The sample is poured into this part, which also presses the edge of a filter membrane against its seat. Heights are from its lower end face, which rests on the membrane.

- The membrane is 25 mm across, in a seat 25.3 mm across and flat from 21.1 mm outward. The rim around the seat rises to 1.85 mm, with a 0.5 mm chamfer at its inner edge, and must not be touched.
- An optional 20 mm prefilter lies inside.
- A clamp fork with straight tines 27.5 mm apart presses down with 47 N. Its lower face is at 10.5 mm, and the clamp's side walls are 42 mm apart.
- Holds 30 ml at the top mark, within 5%, with marks every 2 ml from 10 ml.
- Opening at least 30 mm; height up to 140 mm.
- Water, ethanol, 134 °C steam, 180 °C dry heat.
- 2,000 a year.

I work this from heavy borosilicate tube on a glass lathe: clear for reading, and safe with the heat and solvents. After annealing, the nose is ground flat and chamfered, since it makes the seal.

The bore is 20.4 mm, to take the prefilter. That gives 327 mm², so 30 ml stands at 92 mm and the marks are 6.1 mm apart. They are fired stain, longer at each 10 ml. A bore 0.5 mm oversize would use up the 5%.

The 25 mm nose enters the seat with 0.15 mm all round. Its flange starts at 2.5 mm, 0.65 mm above the rim, so all the clamp's force goes into the membrane. The flange is 39 mm across, inside the clamp's walls.

Above it a 45° cone narrows to the 26 mm tube. The fork's edges land partway up and slide to the centre. Over the scale the wall flares to a mouth about 34 mm clear, with a rounded rim, 121 mm up.

CAD program (FreeCAD, mm):

```python
"""Funnel."""

import FreeCAD as App
import Part
from FreeCAD import Vector
from math import degrees, pi, sin, tan

MEMBRANE_D = 25
FLANGE_D = 39
NECK_BLEND = 1
NECK_H = 1.5  # each fork bears this far over the flange, on a 45 degree neck that centres it and loads both tines alike
TUBE_D, BORE_D = 26, 20.4
FUNNEL_H, FLARE_Z, MOUTH_D, MOUTH_WALL = 121, 103, 40, 2.8
FUNNEL_FORK_Z, FUNNEL_FLANGE_T = 10.5, 6.5
NOSE_D, NOSE_CHAMFER = MEMBRANE_D, 0.25  # it pinches the disc's edge in the ring's seat
LONG_TICK, SHORT_TICK = 7, 4.5
TICK_DEPTH, TICK_R = 0.05, 1.6  # an amber stain, fired into the skin of the uncut glass; drawn as a shallow engraving
TICK_ML = range(10, 31, 2)
FORK_W = 27.5


def outline(corners):
    """A face through corners (x, y); a third number is the corner's radius."""
    points = [Vector(x, 0, y) for x, y, *radius in corners]
    edges = []
    bends = []
    for i, (x, y, *radius) in enumerate(corners):
        corner = points[i]
        if not radius:
            bends.append((corner, None, corner))
            continue
        r = radius[0]
        back = (points[i - 1] - corner).normalize()
        ahead = (points[(i + 1) % len(points)] - corner).normalize()
        half = back.getAngle(ahead) / 2
        middle = (back + ahead).normalize() * (r / sin(half) - r)
        bends.append((corner + back * (r / tan(half)), corner + middle, corner + ahead * (r / tan(half))))
    for i, (start, middle, end) in enumerate(bends):
        edges.append(Part.LineSegment(bends[i - 1][2], start).toShape())
        if middle is not None:
            edges.append(Part.Arc(start, middle, end).toShape())
    return Part.Face(Part.Wire(edges))


def neck(tube_d, fork_z, way):
    """From a flange's back up its cone to the tube, as (r, z, radius); way is +1 if the tube lies above."""
    return [(FORK_W / 2 + NECK_H, fork_z - way * NECK_H, 2 * NECK_BLEND), (tube_d / 2, fork_z + way * (FORK_W - tube_d) / 2, NECK_BLEND)]


def funnel_profiles():
    """Outside and bore as (r, z, radius), upward from over the nose's chamfers."""
    back = FUNNEL_FORK_Z - NECK_H
    under = back - FUNNEL_FLANGE_T
    outside = [(NOSE_D / 2, under, NECK_BLEND), (FLANGE_D / 2, under, 1), (FLANGE_D / 2, back, 1), *neck(TUBE_D, FUNNEL_FORK_Z, 1),
               (TUBE_D / 2, FLARE_Z, 8), (MOUTH_D / 2, FUNNEL_H, 1)]
    inside = [(BORE_D / 2, FLARE_Z + 0.5, 10), (MOUTH_D / 2 - MOUTH_WALL, FUNNEL_H, 1.5)]
    return outside, inside


def nose_edge(d, way):
    """A chamfer from the nose's face to its outside (way +1) or its bore."""
    return [(d / 2 - way * NOSE_CHAMFER, 0), (d / 2, NOSE_CHAMFER)]


outside, inside = funnel_profiles()
profile = outline(nose_edge(NOSE_D, 1) + outside + (nose_edge(BORE_D, -1) + inside)[::-1])
funnel = profile.revolve(Vector(0, 0, 0), Vector(0, 0, 1), 360)
for ml in TICK_ML:
    arc = degrees(2 * (SHORT_TICK if ml % 10 else LONG_TICK) / TUBE_D)
    centre = Vector(TUBE_D / 2 - TICK_DEPTH + TICK_R, 0, 1000 * ml / (pi * BORE_D**2 / 4))
    tick = Part.Face(Part.Wire([Part.makeCircle(TICK_R, centre, Vector(0, 1, 0))]))
    tick.rotate(Vector(0, 0, 0), Vector(0, 0, 1), 90 - arc / 2)
    funnel = funnel.cut(tick.revolve(Vector(0, 0, 0), Vector(0, 0, 1), arc))

result = funnel
Part.show(result)
```
